To turn a 1.5 t rack on top of a mobile robot, a gear motor drives a slewing ring with 126 outside teeth of module 4, 20° pressure angle and 36 mm face width. We need the gear for the motor's shaft, which stands 294 mm from the ring's axis, is 20 mm thick with a 6 mm key, and has a 39.5 mm seat that starts at a shoulder 2 mm below the ring's teeth and ends 1.5 mm above them; a washer and screw close the shaft's end. The usual torque is 48 Nm, and 121 Nm comes when power fails and the brake stops the rack. The mesh is greased, and 200 a year are wanted.

The centre distance sets the size: 2 × 294 / 4 = 147 teeth in all, less 126, leaves 21. That is enough to avoid undercut and gives a ratio of exactly 6.

The gear is 40 mm wide, 2 mm more than the ring's teeth at each end, so it covers them fully even if the two sit slightly apart in height. It stands 0.5 mm past the shaft's end, so the washer clamps it against the shoulder.

At the 42 mm pitch radius, 121 Nm is 2.9 kN. Over 36 mm of face, the tooth root sees about 60 MPa. The key is worked harder: 12.1 kN on some 75 mm² is about 160 MPa. C45 suits both, and hardening protects the flanks from wear.

The blank is turned, hobbed, broached for the key, hardened and ground. The teeth are thinned for backlash, and their roots keep the round that a hob leaves.

The part in CadQuery (millimetres):

```python
"""Turntable pinion."""

import math
import cadquery as cq

LEAD_IN = 0.5
SHAFT = 20
KEY = 6
KEY_DEPTH = 12.8
BACKLASH = 0.2
TURN_MODULE = 4
TURN_PINION_TEETH = 21
TURN_PINION_WIDE = 40


def root_radius(module, teeth):
    return module * teeth / 2 - 1.25 * module


def toothed(module, teeth):
    """Outline of a 20 degree involute gear, with a tooth on +x."""
    pitch = module * teeth / 2
    base, tip, root = pitch * math.cos(math.radians(20)), pitch + module, root_radius(module, teeth)

    def involute(r):
        return math.tan(math.acos(base / r)) - math.acos(base / r)

    def half(r):
        return (math.pi * module / 2 - BACKLASH) / 2 / pitch + involute(pitch) - involute(max(r, base))

    def at(r, angle):
        return (r * math.cos(angle), r * math.sin(angle))

    middle = (base + tip) / 2
    outline = cq.Workplane("XY").moveTo(*at(root, -half(root)))
    for k in range(teeth):
        turn = 2 * math.pi * k / teeth
        outline = (
            outline
            .lineTo(*at(base, turn - half(base)))
            .threePointArc(at(middle, turn - half(middle)), at(tip, turn - half(tip)))
            .threePointArc(at(tip, turn), at(tip, turn + half(tip)))
            .threePointArc(at(middle, turn + half(middle)), at(base, turn + half(base)))
            .lineTo(*at(root, turn + half(root)))
            .threePointArc(
                at(root, turn + math.pi / teeth),
                at(root, turn + 2 * math.pi / teeth - half(root)),
            )
        )
    return outline.close()


module = TURN_MODULE
teeth = TURN_PINION_TEETH
width = TURN_PINION_WIDE
root = root_radius(module, teeth)

gear = (
    toothed(module, teeth)
    .extrude(width)
    .edges("|Z")
    .filter(lambda e: abs(math.hypot(e.Center().x, e.Center().y) - root) < 0.01)
    .fillet(0.47 * module)  # the root that a hob leaves
)

# Shaft bore, chamfered at both ends
gear = gear.cut(cq.Workplane("XY").circle(SHAFT / 2).extrude(width))
gear = gear.edges(cq.selectors.BoxSelector((-1, -1, -1), (1, 1, width + 1))).chamfer(LEAD_IN)

# Keyway toward +x through the hub
keyway = cq.Workplane("XY").box(KEY_DEPTH, KEY, 400, centered=(False, True, True))

result = gear.cut(keyway)
```
